Above the head of a router, two posts hold up a wooden platform that supports the dust hose. You are designing the crosspiece on top of the posts.

Measured from its middle, the posts' level tops are centred 151 to each side. Each is 30 wide in that direction and 70 the other way. The platform, 18 thick, lies on the crosspiece and is held by two M6 screws from above, 120 to each side.

Platform and hose weigh 125 N together, centred 140 in front of the crosspiece. When the gantry accelerates at 6 m/s², they also tug forward or back, 350 above it. Nobody can reach underneath with a spanner. The tower is welded and painted. One per machine, so 80 a year.

The platform wants to tip forward about the crosspiece's front edge, and pulls on the two screws, so width counts more than height.

A 70 x 30 x 3 hollow section laid flat puts that edge 31 mm from the screws, as its corners are rounded to 4 mm. The moment about it is 125 x 0.109 + 76 x 0.35 = 40 N m, and each screw holds 40 / 0.031 / 2 = 650 N. With the section on edge it would be about 1,900 N. Flat, it also matches the posts' 70 mm.

It is S235, sawn to 340, which covers both posts with 4 mm to spare at each end for the weld.

A 3 mm wall is too thin for a good M6 thread, and a loose nut can't be held from below. Two 9 mm holes in the upper wall therefore take blind rivet nuts, set from above. The lower wall stays whole.

The part in CadQuery (millimetres):

```python
"""Tower bar."""

import cadquery as cq

RIVET_NUT = {6: (9, 3, 11.2), 8: (11, 5, 15.5)}  # hole, wall, length as set


def row(count, pitch, middle=0):
    return [middle + (k - (count - 1) / 2) * pitch for k in range(count)]


TOWER_TUBE = (70, 30, 3, 4)
TOWER_BAR_L, TOWER_HOLES = 340, row(2, 240)


def holes(body, points, d, depth):
    top = points[0][2]
    tools = (
        cq.Workplane("XY", origin=(0, 0, top))
        .pushPoints([(x, y) for x, y, _ in points])
        .circle(d / 2)
        .extrude(-depth)
    )
    return body.cut(tools)


def hollow_section(plane, size, length):
    width, height, wall, corner = size
    outer = cq.Workplane(plane).rect(width, height).extrude(length / 2, both=True).edges("|Y").fillet(corner)
    inner = (
        cq.Workplane(plane)
        .rect(width - 2 * wall, height - 2 * wall)
        .extrude(length / 2, both=True)
        .edges("|Y")
        .fillet(corner - wall)
    )
    return outer.cut(inner)


tube = hollow_section("XZ", TOWER_TUBE, TOWER_BAR_L)
tube = holes(tube, [(0, y, TOWER_TUBE[1] / 2) for y in TOWER_HOLES], RIVET_NUT[6][0], TOWER_TUBE[2])

result = tube
```
